A spring reel inside a charging pedestal pulls in a cord that comes home wet. Enclose the reel against the side wall, so that its water stays off the switchgear and runs out.

Measure from the midpoint between the reel's two M5 screws, which stand 80 mm apart and pass through your part, reel and wall. The reel is 30 mm thick and lies on the wall. Its drum is 130 mm across, centred 72 mm below the datum; its lugs reach 48 mm to each side and 8 mm up. The wall has an 8 mm drain hole 142 mm below the datum and an M6 stud 159 mm below it. A foam ring between your part and the wall is 1.3 mm thick when squeezed. The space is 239 mm wide and ends 83 mm above the datum.

The reel's pull goes into the wall, not into your part. 300 a year.

A round pot with a flat flange is easy to seal, and it can be spun from one disc over a simple former. Deep drawing would need a tool pair that 300 a year won't pay for, and a welded box would have seams to leak.

I centre it 58 mm below the screws, where one circle holds both lugs and drum. The floor is 168 mm across inside and clears them by about 5 mm. The mouth is 172 mm, so the wall slopes by 4° and water on its lowest line runs toward the drain hole. The depth is 28.7 mm: the reel's 30 mm less the squeezed foam. The floor therefore meets the reel's back just as the seal is right.

The flange is 220 mm across. The reel's screws clamp the pot through two 5.5 mm holes, and a 6.6 mm hole at the bottom takes the stud, which holds the flange down beside the drain. The sheet is 1.5 mm 3003 aluminium, soft enough to spin, and anodised against the wet.

The part in CadQuery (millimetres):

```python
"""Reel pot. Shuts a reel and its wet cord off from the switchgear, and falls toward the weep hole in the wall. The origin is on the pot's axis, 58 below the midpoint between the reel's screws; z = 0 lies on the reel's back, z points to the wall, y is up."""

import math

import cadquery as cq

CLEAR = {3: 3.4, 4: 4.5, 5: 5.5, 6: 6.6, 8: 9, 10: 11, 12: 14, 16: 18, 20: 22}  # clearance holes
GASKET_GAP = 1.3
REEL_SCREW_Y = 40
REEL_T = 30
POT_DROP = 58
POT_FLOOR_D = 168
POT_MOUTH_D = 172
POT_FLANGE_D = 220
POT_T = 1.5
POT_R = 3
POT_STUD = 101

POT_DEPTH = REEL_T - GASKET_GAP
POT_INSIDE = [(0, 0), (POT_FLOOR_D / 2, 0), (POT_MOUTH_D / 2, POT_DEPTH), (POT_FLANGE_D / 2, POT_DEPTH)]

# The sheet's other face: down by its thickness, and out at the sloping wall
slope = math.atan2((POT_MOUTH_D - POT_FLOOR_D) / 2, POT_DEPTH)
shift = POT_T * (1 / math.cos(slope) - math.tan(slope))
POT_OUTSIDE = [
    (0, -POT_T),
    (POT_FLOOR_D / 2 + shift, -POT_T),
    (POT_MOUTH_D / 2 + shift, POT_DEPTH - POT_T),
    (POT_FLANGE_D / 2, POT_DEPTH - POT_T),
]

section = cq.Sketch().polygon([*POT_OUTSIDE, *POT_INSIDE[::-1], POT_OUTSIDE[0]])
for (x, z), r in [
    (POT_INSIDE[1], POT_R),
    (POT_OUTSIDE[1], POT_R + POT_T),
    (POT_OUTSIDE[2], POT_R),
    (POT_INSIDE[2], POT_R + POT_T),
]:
    section = section.reset().vertices(cq.selectors.NearestToPointSelector((x, z, 0))).fillet(r)
section.reset()

reel_holes = (
    cq.Workplane("XY")
    .pushPoints([(s * REEL_SCREW_Y, POT_DROP) for s in (-1, 1)])
    .circle(CLEAR[5] / 2)
    .extrude(-POT_T)
)
stud_hole = (
    cq.Workplane("XY", origin=(0, 0, POT_DEPTH))
    .center(0, -POT_STUD)
    .circle(CLEAR[6] / 2)
    .extrude(-POT_T)
)

pot = (
    cq.Workplane("XZ")
    .placeSketch(section)
    .revolve(360, (0, 0, 0), (0, 1, 0))
    .cut(reel_holes)
    .cut(stud_hole)
)

result = pot
```
